- Catches spilled samples and reagents above an instrument's drives: up to 1.5 litres.
- Datum: the deck's top face, on its centreline, level with the front pair of heater posts. Distances run to the rear.
- Liquid may fall anywhere within 203 mm of the centreline, from 10 mm in front of the datum to 306 mm behind it.
- Posts, 12 mm thick, stand 214 mm to each side, at 0 and 144 mm. They carry heaters whose undersides are 22 mm above the deck.
- Free deck: from 20 mm in front of the datum to 352 mm behind, but for a window 140 mm wide on the centreline, from 14 to 167 mm behind. Further back the deck runs on to 506 mm, on both sides of a window 300 mm wide.
- The tube rack's legs reach down to 3 mm above the deck, 186 to 200 mm to each side, at 22 and 122 mm. Its tips hang to 6 mm above the deck, at 36 mm.
- It must come out without tools: slid 185 mm to the rear, then lifted. The rack and the cartridge tray are lifted off by hand first.
- Two flat end plates, designed separately, will close its ends to suit its section.
- Alcohols and salt solutions; wiped out after spills.
- 120 a year.

The pan has to slide out under the heaters, so it must be low, and its capacity comes from its area. I make it 412 mm wide, which leaves 2 mm to the posts on each side, and 14 mm high, which leaves 8 mm under the heaters. Its 1 mm floor leaves 2 mm under the rack's legs.

This piece is a plain channel, 328 mm long, folded from 1 mm sheet. Inside it is 410 × 328 × 13 mm, or about 1.7 litres once the ends are on. That holds the 1.5 litres if the instrument stands level.

Laser cutting and two bends need no tool of their own. The channel has straight sides and open ends, so the end plates are simple to fit and the seams easy to weld tight. A hand grips its two long rims and wipes along them, and left square from the laser they would be sharp: they are broken by 0.3 mm on both faces before it is bent, which leaves 0.4 mm of flat edge. I ask the end plates' designer for the same 0.3 mm along their top edges.

Stainless 304 stands alcohol and wiping without a coat that could scratch. Salt left to dry could pit it, so it should be rinsed after a spill. It has no holes and no fixings: it lies loose between the posts.

The part in build123d (millimetres):

```python
"""Drip pan. It lies loose between the heater posts: pushed back from under the heaters, it lifts out.

The brief's datum lies at (0, -294, 188) here; y runs to the rear, z up."""

from build123d import *

DECK_Z = 180
DECK_T = 8
DECK_TOP = DECK_Z + DECK_T
PAN_X, PAN_Y, PAN_H, PAN_T = 206, (-312, 18), 14, 1
EDGE_BREAK = 0.3  # on the cut edges that a hand meets
Z = Vector(0, 0, 1)


def facing(y):
    """A plane seen from the front: x across, z up, extruding toward the front."""
    return Plane.XZ.offset(-y)


def nearest(sketch, *points):
    return [sketch.vertices().sort_by_distance((*p, 0))[0] for p in points]


def strip(path, t, r):
    """The section of sheet, t thick, folded along a middle line with the inner radius r."""
    points = [Vector(p) for p in path]
    normals = [(b - a).normalized().cross(Z) for a, b in zip(points, points[1:])]
    mitres = [normals[0], *((m + n) / (1 + m.dot(n)) for m, n in zip(normals, normals[1:])), normals[-1]]
    right, left = ([tuple(p + m * (s * t / 2))[:2] for p, m in zip(points, mitres)] for s in (1, -1))
    with BuildSketch(mode=Mode.PRIVATE) as section:
        Polygon(*right, *left[::-1], align=None)
        for k in range(1, len(points) - 1):
            inner, outer = (left, right) if normals[k - 1].cross(normals[k]).Z > 0 else (right, left)
            fillet(nearest(section, inner[k]), r)
            fillet(nearest(section, outer[k]), r + t)
    return section.sketch


x, z, rim = PAN_X - PAN_T / 2, DECK_TOP + PAN_T / 2, DECK_TOP + PAN_H
with BuildPart() as pan:
    with BuildSketch(facing(PAN_Y[1] - PAN_T)):
        add(strip([(-x, rim), (-x, z), (x, z), (x, rim)], PAN_T, PAN_T))
    extrude(amount=PAN_Y[1] - PAN_Y[0] - 2 * PAN_T)
    chamfer(pan.edges().filter_by(Axis.Y).group_by(Axis.Z)[-1], EDGE_BREAK)  # both faces of the two long rims

result = pan.part
```
